This pin-like part joins a motor pod to a quadcopter's arm, so that the pod can twist 90° by hand. Four per craft, 400,000 a year.

Datum: its inner end, x outward along its axis; mm. From x 6.2 to 16.3 it turns and slides in the arm's 4.5 bore. Before that lies a 5.7 bore with a compression spring, 5.5 outside and 4.6 inside, from x 1 to 6.2. The spring must pull the part inward with 3.8 N. From x 16.5 to 26.9 it is fixed in the pod's sleeve, whose bore is 4.46 at the far end, with a flat 1.53 above the axis there. A 1.2 cross pin passes at x 24.8, 0.4 below the axis. Two motor leads, 0.7 each, side by side, must run the whole length and under that pin. A hard landing pushes up with 45 N at x 31.4.

The landing decides the material. At the gap between arm and pod the spindle bends with 45 N x 14.9 mm = 670 N mm. A 4.4 mm bar with a groove for the leads has about 6.2 mm³ there, so it sees some 110 MPa. Common unfilled plastics don't take that. I choose nylon with 30% glass, which is near its limit when moist, so this needs a test.

The groove is 1.6 mm wide for the two leads, and its floor lies 1.25 mm below the axis, just under the cross pin. A 5.5 mm head, 1 mm thick, takes the spring.

A flat at the tip, 1.5 mm above the axis, lets the spindle into the sleeve only one way up, so the pin's holes line up. The hole has a lead-in where the pin enters.

The mould parts at the axis. A blade on the core forms the groove, and one slide the hole.

The model, in OpenSCAD:

```openscad
// Spindle. : it lies along x from its head; the motor's leads lie in its groove, under the pin. Its flat and its tip line the pin's holes up.

$fn = 96;
eps = 0.01;

WALL = 0.9;
ROOT_R = 0.3;
ROTOR_X = 63.5;
HINGE_X = 23.3;                             // the arm's hinge, from the craft's middle
REACH = ROTOR_X - HINGE_X;
SPINDLE_D = 4.4;
HEAD_D = 5.5;
HEAD_T = 1;
// the leads' groove, and the flat that clocks it in the pod
GROOVE_W = 1.6;
GROOVE_DROP = 1.25;
KEY_L = 3.5;
KEY_Z = 1.5;
SHOULDER = 15;
SPRING_L = 5.2;
PIN_X = -6.6;
PIN_DROP = 0.4;
PIN_D = 1.2;
MOTOR_D = 7;
SPINDLE_START = SHOULDER - SPRING_L - HEAD_T;
SPINDLE_END = -MOTOR_D / 2 - WALL - 0.1;    // from the rotor's axis
SPINDLE_L = REACH + SPINDLE_END - SPINDLE_START;


// The pin's hole, with a lead-in on the side of +y, where the pin enters.
module spindle_hole(beyond = 0.1) {
    r = PIN_D / 2 + 0.02;
    side = SPINDLE_D / 2;
    translate([REACH + PIN_X - SPINDLE_START, 0, -PIN_DROP])
        rotate([-90, 0, 0])
            turned([
                [0, -side - beyond], [r, -side - beyond],
                [r, side - 0.6], [r + 0.2, side - 0.3],
                [r + 0.2, side + beyond], [0, side + beyond]
            ]);
}


module turned(corners) {
    rotate_extrude()
        polygon(corners);
}


module groove() {
    translate([-eps, 0, 0])
        rotate([90, 0, 90])
            linear_extrude(SPINDLE_L + 2 * eps)
                offset(r = ROOT_R) offset(delta = -ROOT_R)
                    translate([-GROOVE_W / 2, -GROOVE_DROP - HEAD_D])
                        square([GROOVE_W, HEAD_D]);
}


module key_flat() {
    rotate([90, 0, 0])
        linear_extrude(2 * r, center = true)
            polygon([
                [SPINDLE_L - KEY_L - 0.3 - (r + eps - KEY_Z), r + eps],
                [SPINDLE_L - KEY_L - 0.3, KEY_Z],
                [SPINDLE_L - 0.5, KEY_Z],
                [SPINDLE_L + eps, KEY_Z - 0.3 - eps * 0.3 / 0.5],
                [SPINDLE_L + eps, r + eps]
            ]);
}


r = SPINDLE_D / 2;
difference() {
    rotate([0, 90, 0])
        turned([
            [0, 0], [0, SPINDLE_L], [r - 0.3, SPINDLE_L], [r, SPINDLE_L - 0.3],
            [r, HEAD_T], [HEAD_D / 2, HEAD_T], [HEAD_D / 2, 0]
        ]);
    groove();
    key_flat();
    spindle_hole();
}
```
